The housing covers two sweeping rollers in a floor robot's head and leads their dirt upward. Datum: robot centre on the floor, x right, y forward, z up, mm.

- Rollers: 30 in diameter, from x −77 to 79, axes along x at y −3 and −34, z 15.
- A gearbox meets the left end at x −80, an end plate the right at x 84.5. The gearbox's face reaches back only to y −46.9. Both have screw holes at y −6 and −33, z 37.
- The air inlet stands on the roof at z 33.3, over x ±57 and y −35 to −7, 110 wide inside. Its lugs need support at z 41, (±62, −20).
- A guard closes the underside at z 9.2. Its catches grip at z 11.2, and reach in to y 15.9 in front and −52.7 at the rear. Its two locating blocks, 5.2 wide, stand at x ±44 on the rear edge.

The head weighs 0.55 kg; the roller drive twists it with up to 0.16 N m. Grit and hair. 300,000 yearly.

Dirt thrown up between the rollers needs a clear way out, so both share one chamber with a flat roof and no wall between them. Its rounded ends have a radius of 16.3 mm, which leaves 1.3 mm round the rollers. A window 108 x 18 mm opens into the inlet.

The loads are small: 5.4 N of weight and 0.16 N m. A 2 mm ABS wall is enough, and the arched section is stiff along its 164.5 mm.

Along the lower edge a flange 2 mm thick stands out by 1.3 mm. The guard's catches grip its upper face, and two notches 5.6 mm wide take the locating blocks. Bosses 7.5 mm long at each end take the screws of gearbox and end plate, and two more rise to z 41 for the inlet. Slides form both ends with their screw holes, because those run across the opening of the tool.

The gearbox alone doesn't close the left end: its face stops at y −46.9, and the chamber runs back to −50.5 at its foot. That would leave a gap of up to 3.6 mm, from z 9.2 to 25, where grit can fly out. So a web 1.5 mm thick, from x −80 to −78.5, fills the chamber's end behind y −46. It laps the gearbox's face by 0.9 mm, and stays 1.5 mm clear of the rollers.

The part in build123d (millimetres):

```python
"""Head housing."""

import math
from build123d import *

DRAFT = 1
DEEP_DRAFT = 0.6
PILOT = 2.3
BOSS = 6.4
SMALL_PILOT = 1.7
SMALL_BOSS = 5
ROLLER_Y = (-3, -34)
ROLLER_D = 30
ROLLER_Z = ROLLER_D / 2
HEAD_X0 = -80
HEAD_X1 = 84.5
HEAD_Z = 9.2
ARCH_R = 16.3
HEAD_WALL = 2
HEAD_ROOF = ROLLER_Z + ARCH_R + HEAD_WALL
END_SCREWS = [(-6, 37), (-33, 37)]
INLET_X = 55
INLET_Y1 = -7
INLET_SCREWS = [(62, -20), (-62, -20)]
INLET_BOSS_Z = 41
LATCH_SCREW = (44, -56.4)
END_WEB_Y = -46
END_WEB_T = 1.5


def pair(x, y):
    return [(x, y), (-x, y)]


def heading(a, b):
    return math.degrees(math.atan2(b[1] - a[1], b[0] - a[0]))


def outline(*corners, r=0):
    with BuildSketch(mode=Mode.PRIVATE) as s:
        Polygon(*corners, align=None)
        if r:
            fillet(s.vertices(), r)
    return s.sketch


def rect(x0, x1, y0, y1, r=0):
    return outline((x0, y0), (x1, y0), (x1, y1), (x0, y1), r=r)


def rects(w, h, places, r=0):
    with BuildSketch(mode=Mode.PRIVATE) as s:
        with Locations(*places):
            RectangleRounded(w, h, r) if r else Rectangle(w, h)
    return s.sketch


def discs(d, places=((0, 0),)):
    with BuildSketch(mode=Mode.PRIVATE) as s:
        with Locations(*[tuple(p[:2]) for p in places]):
            Circle(d / 2)
    return s.sketch


def bar(a, b, ra, rb=None):
    """Two circles and the tangents between them."""
    rb = rb or ra
    way, lean = math.radians(heading(a, b)), math.acos((ra - rb) / math.dist(a, b))
    at = lambda c, r, turn: (c[0] + r * math.cos(way + turn), c[1] + r * math.sin(way + turn))
    with BuildSketch(mode=Mode.PRIVATE) as s:
        with BuildLine():
            ThreePointArc(at(a, ra, lean), at(a, ra, math.pi), at(a, ra, -lean))
            Line(at(a, ra, -lean), at(b, rb, -lean))
            ThreePointArc(at(b, rb, -lean), at(b, rb, 0), at(b, rb, lean))
            Line(at(b, rb, lean), at(a, ra, lean))
        make_face()
    return s.sketch


def pad(sketch, z0, z1, draft=DRAFT, on=Plane.XY, mode=Mode.ADD):
    """Extrudes the sketch from z0 to z1; it narrows on the way by the draft."""
    solids = []
    for face in sketch.faces():
        solid = Solid.extrude(face.moved(Pos(0, 0, z0)), (0, 0, z1 - z0))
        if draft:
            walls = [f for f in solid.faces() if abs(f.normal_at().Z) < 0.5]
            solid = solid.draft(walls, Plane((0, 0, z0), z_dir=(0, 0, z1 - z0)), draft)
        solids.append(solid.moved(on.location))
    add(solids, mode=mode)


def pocket(sketch, z0, z1, draft=DRAFT, on=Plane.XY):
    pad(sketch, z0, z1, draft, on, Mode.SUBTRACT)


def holes(d, places, z0, z1, on=Plane.XY):
    pocket(discs(d, places), z0, z1, 0, on)


def pilots(d, places, mouth, floor):
    """Holes for thread-forming screws."""
    pocket(discs(d, places), mouth, floor, DEEP_DRAFT)


def bosses(places, z0, z1, small=False, depth=8.5, pilot=None):
    """Screw bosses that stand on z0, with their pilot holes from the free end."""
    pad(discs(SMALL_BOSS if small else BOSS, places), z1, z0, -DRAFT)
    pilots(pilot or (SMALL_PILOT if small else PILOT), places, z1, z1 + math.copysign(depth, z0 - z1))


ROLLERS = [(y, ROLLER_Z) for y in ROLLER_Y]
HEAD_FRONT, HEAD_REAR = ROLLER_Y[0] + ARCH_R + HEAD_WALL, ROLLER_Y[1] - ARCH_R - HEAD_WALL


def arch(r):
    """The section over both rollers, leaning out a little under their axes."""
    lean = 0.2
    return (bar(*ROLLERS, r) & rect(-80, 40, ROLLER_Z, 60)) + outline((ROLLER_Y[0] + r, ROLLER_Z), (ROLLER_Y[1] - r, ROLLER_Z), (ROLLER_Y[1] - r - lean, HEAD_Z), (ROLLER_Y[0] + r + lean, HEAD_Z))


with BuildPart() as housing:
    pad(arch(ARCH_R + HEAD_WALL), HEAD_X0, HEAD_X1, 0, Plane.YZ)
    flange = rect(HEAD_X0, HEAD_X1, HEAD_REAR - 1.4, HEAD_FRONT + 1.4) - rects(5.6, 2, pair(LATCH_SCREW[0], HEAD_REAR - 1.25))
    pad(flange, HEAD_Z, HEAD_Z + 2, 0)  # the guard hooks over it, and its notches locate the guard
    for y, z in END_SCREWS:
        for x0, x1 in ((HEAD_X0, HEAD_X0 + 7.5), (HEAD_X1 - 7.5, HEAD_X1)):
            pad(bar((y, z - 3), (y, z), 2.3, 2.2), x0, x1, 0, Plane.YZ)
            holes(SMALL_PILOT, [(y, z)], x0, x1, Plane.YZ)
    pocket(arch(ARCH_R), HEAD_X0, HEAD_X1, 0, Plane.YZ)
    pad(arch(ARCH_R + 1) & rect(-60, END_WEB_Y, 0, 40), HEAD_X0, HEAD_X0 + END_WEB_T, 0, Plane.YZ)  # a web shuts the chamber behind the gearbox's face
    pocket(rect(-INLET_X + 1, INLET_X - 1, -28, INLET_Y1 - 3, 2), HEAD_ROOF - HEAD_WALL, HEAD_ROOF, 0)
    bosses(INLET_SCREWS, HEAD_ROOF, INLET_BOSS_Z, small=True, depth=7.2)

result = housing.part
```
